Needed: a mount for one rear gear motor of a small robot car. The wheel is carried on the motor's shaft, so the mount also carries the wheel's load.

Datum: the base plate's top face (z), its side edge (y, inboard), and the axle line (x), in mm.

- The shaft points outboard at z 14.6, in a bush 9 in diameter and 1.8 high.
- The motor is 33 in diameter, its middle 6.5 above the shaft. Its face has two M3 threads 26 apart, level with that middle.
- Base plate: 3.4 holes at x ±15, y 9.5 and 32.
- The tyre's side runs 1.4 outboard of the edge.
- Wheel load: 18 N up, 20 outboard of the edge. Stall torque: 0.4 N m.
- 4,000 a year, light and cheap.

One bend in a laser-cut sheet gives a face for the motor and a foot for the base. I choose 1.9 mm 5052 aluminium.

The upright's outer face is flush with the base's edge, which keeps the 1.4 mm to the tyre. It is 39 mm wide, 3 mm more than the motor on each side, and its top is rounded about the motor's middle. A 9.3 mm hole takes the bush, and two 3.4 mm holes the M3 screws.

The foot runs 36.5 mm inboard. Its four holes match the base. Spaced 30 mm apart, they let the nuts stand on either side of the round motor's lowest line, not under it.

The worst section is at the outer bolts: 18 N × 29.5 mm = 531 N mm, on the 32 mm of sheet left beside the holes, gives about 28 MPa. Stall torque adds 400/26 = 15 N at each motor screw.

CAD program (CadQuery, mm):

```python
"""Motor bracket. About the outside of its corner, x outward."""

import cadquery as cq

TYRE_D = 85  # over the spikes
AXLE_Z = TYRE_D / 2
TAIL_W = 118
THICK = 1.9
M3_CLEAR = 3.4
BASE_Z = 26
BASE_TOP = BASE_Z + THICK
MOTOR_OFFSET = 6.5
MOTOR_SCREW_PITCH = 26
MOTOR_BUSH_D = 9
MOTOR_BRACKET_W, MOTOR_FOOT_END = 39, 22.5
MOTOR_FOOT_PITCH, MOTOR_FOOT_YS = 30, (27, 49.5)  # the outer bolts keep two thicknesses from the bend
MOTOR_PILOT_D = MOTOR_BUSH_D + 0.3

shaft_z = AXLE_Z - BASE_TOP
motor_z = shaft_z + MOTOR_OFFSET
foot_x = MOTOR_FOOT_END - TAIL_W / 2
top_z = motor_z + MOTOR_BRACKET_W / 2

bracket = (
    cq.Workplane("XZ")
    .polyline([(foot_x, 0), (0, 0), (0, top_z), (-THICK, top_z), (-THICK, THICK), (foot_x, THICK)])
    .close()
    .extrude(MOTOR_BRACKET_W / 2, both=True)
    .edges(cq.selectors.NearestToPointSelector((0, 0, 0)))
    .fillet(2 * THICK)
    .edges(cq.selectors.NearestToPointSelector((-THICK, 0, THICK)))
    .fillet(THICK)
)

outline = (
    cq.Workplane("YZ")
    .moveTo(-MOTOR_BRACKET_W / 2, 0)
    .lineTo(MOTOR_BRACKET_W / 2, 0)
    .lineTo(MOTOR_BRACKET_W / 2, motor_z)
    .threePointArc((0, top_z), (-MOTOR_BRACKET_W / 2, motor_z))
    .close()
    .extrude(-TAIL_W / 2)
)
bracket = bracket.intersect(outline)

# the motor's bush and screws
motor_holes = (
    cq.Workplane("YZ")
    .pushPoints([(0, shaft_z)])
    .circle(MOTOR_PILOT_D / 2)
    .pushPoints([(way * MOTOR_SCREW_PITCH / 2, motor_z) for way in (-1, 1)])
    .circle(M3_CLEAR / 2)
    .extrude(-THICK)
)
foot_holes = (
    cq.Workplane("XY")
    .pushPoints([(y - TAIL_W / 2, way * MOTOR_FOOT_PITCH / 2) for y in MOTOR_FOOT_YS for way in (-1, 1)])
    .circle(M3_CLEAR / 2)
    .extrude(THICK)
)

result = bracket.cut(motor_holes).cut(foot_holes)
```
